This level part joins a lift's guide box to the upright plate behind it. From the lift cylinder's axis, the 250 mm wide upright ends 165 mm to the rear; the box's 10 mm walls stand on the part with outer faces 115 mm to each side, from the upright to 120 mm in front, with 10 mm gussets beneath them. The 95 mm square cylinder passes through, its fittings reaching 61.5 mm to the left with hoses beyond; 20 mm wide rails travel up and down at each side, 126 mm out, and a sensor lead passes 132 mm to the rear. The rails' guide blocks, 63 mm wide, sit on the walls' outer faces in grooves 1.5 mm deep, milled after welding, and reach 3.75 mm below the part's top. Loads are 2,400 N down and a 1,900 N forward knock 545 mm above; 360 are needed yearly.

The walls above and gussets below line up, so the load passes almost straight through. What this plate must do is keep them joined around a large opening.

It is laser-cut from 20 mm S235, 250 x 318 mm, and welded to the upright. The 143 x 105 mm window is shifted 16 mm to the left. That gives the cylinder 8 mm on the right and leaves 26 mm beyond its fittings on the left, so it can be fitted from below with its hoses.

At full width the plate would pass only 1 mm from the rails. A notch 13 mm deep and 70 mm long on each side opens that to 14 mm. The guide blocks would strike a plate of full width; the notch clears them, and the cutter that mills their grooves, by 1.5 mm. For this it cuts 3 mm under each wall.

Between window and notch the left side keeps a strip 24.5 mm wide. Thick plate gives it 490 mm² of section, and the gusset lies beneath its outer edge. A 20 mm hole takes the sensor lead in a grommet.

The part in build123d (millimetres):

```python
"""Lift shelf.

The origin lies on the cylinder's axis, at the shelf's underside.
+Y is the brief's front, though the names below count it as rear.
"""

from build123d import *

THICK = 12
HEAVY = 20
LIFT_Y = 2832
BRACKET_W, BRACKET_Y = 250, (2335, 2655)
UPRIGHT_REAR = BRACKET_Y[1] + THICK
SHELF_REAR = 2985
SHELF_WINDOW, SHELF_WINDOW_X, SHELF_NOTCH = (143, 105), -16, (26, 70)  # for the cylinder with its hose, and the rails with their blocks
LEAD_Y, LEAD_HOLE = 2700, 20

with BuildPart() as part:
    with BuildSketch():
        Polygon(*((x, y - LIFT_Y) for x, y in ((-BRACKET_W / 2, UPRIGHT_REAR), (BRACKET_W / 2, UPRIGHT_REAR), (BRACKET_W / 2, SHELF_REAR), (-BRACKET_W / 2, SHELF_REAR))), align=None)
        with Locations((SHELF_WINDOW_X, 0)):
            RectangleRounded(*SHELF_WINDOW, 5, mode=Mode.SUBTRACT)
        with Locations((0, LEAD_Y - LIFT_Y)):
            Circle(LEAD_HOLE / 2, mode=Mode.SUBTRACT)
        with GridLocations(BRACKET_W, 0, 2, 1):
            Rectangle(*SHELF_NOTCH, mode=Mode.SUBTRACT)
    extrude(amount=HEAVY)

result = part.part
```
